The nut that holds the septum on a heated injection port is opened by hand tool whenever the septum wears out.

Datum is the flat top of the port's neck. The neck is stainless steel with an M12 x 1 male thread running 9 mm down, and a cover plate lies 8 mm below the datum. The silicone septum, 11 mm across and 3 mm thick, rests on the neck over a 5 mm chamber and must seal vapour against air when squeezed by about 0.5 mm.

From above comes a 0.47 mm needle. A sprung guide with a flat 12 mm foot, hollow over its middle 5 mm, lands on the nut first and presses with up to 6 N. The needle then reaches 38 mm below the landing face, and its tip has to get at least 27 mm below the datum. The port is hot; a fuse limits it to 130 °C. Yearly need: 150.

A stainless nut on a hot stainless neck tends to seize, so this one is free-cutting brass. It is turned from hexagon bar, 14.29 mm across flats, which gives the spanner its grip without milling.

The nut is 16.5 mm high and stands 9 mm above the neck, so the needle tip reaches 29 mm below the datum. Its lower end stays 0.5 mm above the cover plate. The M12 x 1 thread is 8.2 mm long. Above it an 11 mm bore centres the septum and ends in a floor 2.5 mm over the neck, which gives the 0.5 mm squeeze. No shoulder stops the nut at that height: it is tightened half a turn past its first touch on the septum.

A 1.5 mm hole lets the needle through and backs up the septum close around it. Its mouth widens to 5 mm at the top to lead in a needle that is slightly off. The flat outside that mouth is the landing face for the guide.

CAD program (build123d, mm):

```python
"""Septum nut. z = 0 is its lower end, 7.5 below the top of the neck; NECK_TOP and NUT_Z count from the underside of the base that closes the port's housing."""

import math
from build123d import *

PANEL_D, PANEL_PITCH = 12, 1  # M12 x 1, the thread of the neck
NECK_TOP = 88
NUT_Z = (80.5, 97)
NUT_AF = 14.287
SEPTUM_T = 3


def outline(corners):
    """A face through corners (x, y), or (x, y, radius) where the corner is rounded."""
    with BuildSketch() as sketch:
        Polygon(*[corner[:2] for corner in corners], align=None)
        for corner in corners:
            if len(corner) > 2:
                fillet(sketch.vertices().sort_by_distance(corner[:2])[0], corner[2])
    return sketch.sketch


def prism(plane, corners, span, mode=Mode.ADD):
    """Extrudes an outline on plane over span, measured along the plane's normal."""
    extrude(plane.offset(span[0]) * outline(corners), span[1] - span[0], dir=plane.z_dir, mode=mode)


def hexagon(flats, z, mode=Mode.ADD):
    prism(Plane.XY, [(flats / math.sqrt(3) * math.cos(k * math.pi / 3), flats / math.sqrt(3) * math.sin(k * math.pi / 3)) for k in range(6)], z, mode)


def chamfered(profile):
    """The corners (radius, z) of a lathe profile given as (diameter, z), or (diameter, z, chamfer)."""
    points, corners = [Vector(p[0] / 2, p[1]) for p in profile], []
    for k, p in enumerate(profile):
        here, beside = points[k], (points[k - 1], points[(k + 1) % len(points)])
        corners += [here + (other - here).normalized() * p[2] for other in beside] if len(p) > 2 else [here]
    return [(c.X, c.Y) for c in corners]


def turned(profile, mode=Mode.ADD):
    revolve(Plane.XZ * outline(chamfered(profile)), Axis.Z, mode=mode)


NUT_H, NUT_FLOOR, NUT_THREAD = NUT_Z[1] - NUT_Z[0], NECK_TOP + SEPTUM_T - 0.5 - NUT_Z[0], 8.2
SEPTUM_NUT = [(PANEL_D, 0, 0.3), (NUT_AF, 0), (NUT_AF + 2.4, 0.7), (NUT_AF + 2.4, NUT_H - 0.7), (NUT_AF, NUT_H), (5, NUT_H), (1.5, NUT_H - 1.75), (1.5, NUT_FLOOR),
              (PANEL_D - PANEL_PITCH, NUT_FLOOR), (PANEL_D - PANEL_PITCH, NUT_THREAD), (PANEL_D, NUT_THREAD)]

with BuildPart() as part:
    turned(SEPTUM_NUT)
    hexagon(NUT_AF, (0, NUT_H), Mode.INTERSECT)

result = part.part
```
